A kitchen appliance is held to the table by a C-clamp, and this screw closes it. Heights are from the underside of the clamp's threaded boss.

- Thread in the boss: 5/16-18 UNC, 10.5 mm long. The jaw's face is 42.5 mm up.
- It carries a loose pad with a 4.8 mm hole, 2 mm thick at the middle, whose rim stands 3.7 mm above its underside.
- The pad must stand still while the screw turns, stay on when the clamp is open, and travel from the boss's top until it meets the jaw.
- Nothing may stand above the pad's rim.
- Thrust 700 N, set by finger and thumb.
- Damp kitchen use; 20,000 a year.

Mild steel S235 suits this screw, because its tip has to be riveted cold over the pad. The flat head is forged, then shank, thread and tip are turned and the screw is blackened.

The threaded shank is 37 mm long. With the pad against the jaw, 8.7 mm of thread is still in the boss. The shoulder pushes the pad, and a 4.5 mm tip passes through its hole. The tip is 2.3 mm long under the peened head, so the 2 mm pad keeps 0.3 mm of play and turns freely. The peened head is 6.5 across and 1.2 high; it ends at 3.5 mm, 0.2 below the pad's rim.

700 N takes about 0.2 × 700 × 7.94 = 1.1 N·m. On a head 22 mm across that is about 50 N at finger and thumb, which is firm but possible.

The part in FreeCAD (millimetres):

```python
"""Thumbscrew, upright as in the clamp. z = 0 is the shoulder under the pad, not the underside of the boss."""

import FreeCAD as App
import Part
from FreeCAD import Vector

THREAD_D = 7.94
THREAD_L = 37
THUMB_D = 22
THUMB_T = 3.6
THUMB_DROP = 50
PAD_T = 2
TIP_D, TIP_L, PEEN_D, PEEN_H = 4.5, PAD_T + 0.3, 6.5, 1.2  # peened tip
TIP_BLANK = round(TIP_L + PEEN_H * (PEEN_D / TIP_D) ** 2, 1)


def thumb_head():
    head = Part.makeCylinder(
        THUMB_D / 2, THUMB_T, Vector(0, -THUMB_T / 2, -THUMB_DROP), Vector(0, 1, 0)
    )
    rims = [e for e in head.Edges if isinstance(e.Curve, Part.Circle)]
    head = head.makeFillet(1.6, rims)
    neck = Part.makeCone(
        THUMB_T / 2 - 0.3, THREAD_D / 2, 12, Vector(0, 0, -THREAD_L - 12)
    )
    return head.fuse(neck)


peened = True

screw = Part.makeCylinder(THREAD_D / 2, THREAD_L, Vector(0, 0, -THREAD_L))
top_edge = max(screw.Edges, key=lambda e: e.CenterOfMass.z)
screw = screw.makeChamfer(0.8, [top_edge])
screw = screw.fuse(Part.makeCylinder(TIP_D / 2, TIP_L if peened else TIP_BLANK))
if peened:
    screw = screw.fuse(Part.makeCylinder(PEEN_D / 2, PEEN_H, Vector(0, 0, TIP_L)))

result = screw.fuse(thumb_head()).removeSplitter()
Part.show(result)
```
